The left tail fin of a foam toy jet is for looks, but the craft weighs 45 g and sometimes ends a flight upside down on its canopy and two fins, at most 0.22 N on each fin.

Datum: x aft from the aircraft's centre, y from its centreline, z from the floor, in mm.
- It stands on a flat foam rail with its top at z 39.5, from y 23.8 to 30.8 on the left side and back to x 83.5. The rail's front end slants from x 21.5 at y 22.5 to x 28 at y 30.8.
- The rail has two upright slots, 3.6 deep, from y 23.75 to 27.75. They run from x 30.5 to 36.5 and from 59 to 71, with 0.05 spare at each end.
- The fin leans 30° outward from vertical.
- Nothing may stand above z 80.
- Panel lines show on both faces.
- 100,000 a year, as light as possible.

At 3.6 thick and about 1,700 mm² in area, a fin of bead foam at 45 g a litre weighs 0.28 g. The same foam as the rail also bends and recovers when the craft rolls over.

It is moulded flat, with 2° of draft round the outline, which is simpler than moulding a leaning fin in place. The root is cut at 30°, so the flat piece sits squarely on the level rail. The root is 54 long and the tip reaches z 78.

Two tabs, 6 and 12 long, point straight down into the slots. They are 3.9 thick and 3.5 deep, which leaves 0.1 for glue. They meet the fin over only 2.7 of their thickness. With 0.22 N at the tip, 22 mm outboard of the root, the tabs alone see 0.22 × 22 / 22 = 0.22 MPa there, nearly half of what this foam bears in tension. So the root is glued to the rail as well: over its 54 × 4.16 the stress is 0.22 × 22 / 156 = 0.03 MPa, a modest one for this foam.

Panel lines are 0.3 deep on both faces, so 3.0 of foam remains between them.

CAD program (CadQuery, mm):

```python
"""Left fin, lying flat on its inner face. X runs aft from the aircraft's centre and Y up the fin; the origin is on the rail's top, 25 left of the centreline."""

import math
import cadquery as cq

FOAM_DRAFT = 2
RAIL_IN = 23.8
LINE_W = 0.7
FIN_Y, FIN_LEAN = 25, 30
FIN_T, FIN_LINE_DEPTH = 3.6, 0.3  # 3 of foam stays between the lines
FIN_PLAN = [(25, 0), (79, 0), (85.3, 18), (75, 44), (59.5, 44.5)]
FIN_LINES = [[(31.5, 4), (60.6, 42), (73.4, 41.6), (82.6, 18), (77.6, 4), (72.3, 4), (69.6, 39.5)], [(35, 4), (69.5, 4)], [(56, 4), (54, 31)]]
FIN_TABS, TAB_T, TAB_DEPTH = [(30.5, 36.5), (59, 71)], 3.9, 3.5
TAB_STEP = FIN_Y - RAIL_IN  # the tabs lie flush with the rail's inner side, so 3 of foam stands outside them


def strokes(runs, width):
    """Round-ended strips along runs of points."""
    sketch = cq.Sketch()
    for run in runs:
        for a, b in zip(run, run[1:]):
            dx, dy = b[0] - a[0], b[1] - a[1]
            sketch = sketch.push([((a[0] + b[0]) / 2, (a[1] + b[1]) / 2)]).slot(
                math.hypot(dx, dy), width, angle=math.degrees(math.atan2(dy, dx))
            )
    return sketch.clean()


def fin_root():
    """The top of the rail, as the left fin sees it: the fin lies on its inner face, its span along Y."""
    lean = math.radians(FIN_LEAN)
    return cq.Plane(origin=(0, 0, 0), xDir=(1, 0, 0), normal=(0, math.cos(lean), -math.sin(lean)))


fin = cq.Workplane("XY").polyline(FIN_PLAN).close().extrude(FIN_T, taper=FOAM_DRAFT)
fin = fin.cut(cq.Workplane(fin_root()).rect(200, 20).extrude(-5))

lines = cq.Workplane("XY").placeSketch(strokes(FIN_LINES, LINE_W)).extrude(FIN_LINE_DEPTH)
fin = fin.cut(lines).cut(lines.translate((0, 0, FIN_T - FIN_LINE_DEPTH)))

for start, end in FIN_TABS:
    tab = (
        cq.Workplane(fin_root())
        .center((start + end) / 2, TAB_STEP - TAB_T / 2)
        .rect(end - start, TAB_T)
        .extrude(-TAB_DEPTH)
    )
    fin = fin.union(tab)

result = fin
```
